- Lets a steel gear sector swing freely on a fixed pin, beside a weapon arm that swings on the same pin.
- Pin: steel, 11.96 mm.
- Datum: the inner face of a steel side plate. The flange of the arm's bush faces it at 20 mm.
- Sector: 7.94 mm thick, ground bore 20.00 mm, lying from 7.0 to 14.94 mm. It must stay square on the pin and keep that position.
- Motion: about 40° back and forth, at up to 55° a second.
- Radial load: up to about 500 N when the motor stalls.
- Tilting load: the sector lifts the arm by a peg, fixed in it at 74 mm from the pin's axis. At a stall the arm's near wall, 31.75 mm from the datum, presses on the peg with about 950 N.
- Dust from an abrasive disc; little greasing.
- One a year.

A sector under 8 mm thick would rock if it ran on the pin by itself. This hub gives it a bearing 19.6 mm long, which fills the 20 mm gap but for 0.2 mm at each end. At 500 N the pressure is 500 / (12 × 19.6) = 2.1 MPa. The peg adds far more, since it is loaded 20.8 mm to one side of the sector's middle: 950 × 20.8 = 19,800 N mm, or 6 × 19,800 / (12 × 19.6²) = 26 MPa at the hub's ends. The sum, 28 MPa, is well under the yield of brass, over 100 MPa, and lasts only while the motor stalls. But it takes the hub to touch the pin all along, and a new hub leans in its play and touches only near its ends. If 2 mm at each end carry the load, the worse end bears 19,800 / 17.6 + 500 / 2 = 1,375 N on 12 × 2 mm: 57 MPa on average, and about twice that at the edge. So the edges may yield a little at the first stalls. The ends will wear first: feel for growing play after each bout, and renew the hub if the sector rocks. Brass also turns easily and bears scant grease.

The outside is 20.05 mm, a press fit in the sector's bore, with a taper at the end to start it. A 24 mm shoulder at 14.94 mm stops the sector at its place. The shoulder is on the arm's side, so the sector is pressed on from the other end.

Pressing squeezes the bore under the sector. It is therefore reamed to 12.03 mm and closes there to about 12.00, which leaves 0.04 mm of play on the pin. Toward the ends the play stays up to 0.07 mm, so the sector can lean by 0.07 / 19.6, or 0.2°: 0.03 mm across the width of its teeth.

The model, in build123d:

```python
"""Sector hub. Z runs from the side plate's inner face, at 0, toward the arm."""

from build123d import *

SLOT_X = 50
BOSS_X = 27
BUSH_BORE = 12
BUSH_FLANGE_T = 3
SECTOR_T = 7.94
SECTOR_X = -43
PIVOT_SPACER_L = SLOT_X - BOSS_X - BUSH_FLANGE_T - 0.2
SECTOR_BORE, SECTOR_HUB_D = 20, 24
SECTOR_HUB_BORE = BUSH_BORE + 0.03  # under the sector it closes to about 12.00 when the hub is pressed in
SECTOR_SHOULDER = SLOT_X + SECTOR_X + SECTOR_T
SECTOR_HUB = [(SECTOR_BORE - 0.6, 0.2), (SECTOR_BORE + 0.05, 1), (SECTOR_BORE + 0.05, SECTOR_SHOULDER), (SECTOR_HUB_D, SECTOR_SHOULDER), (SECTOR_HUB_D, PIVOT_SPACER_L)]
section = [(SECTOR_HUB_BORE, SECTOR_HUB[0][1]), *SECTOR_HUB, (SECTOR_HUB_BORE, PIVOT_SPACER_L)]

with BuildPart() as part:
    with BuildSketch(Plane.XZ):
        Polygon(*[(d / 2, z) for d, z in section], align=None)
    revolve(axis=Axis.Z)

result = part.part
```
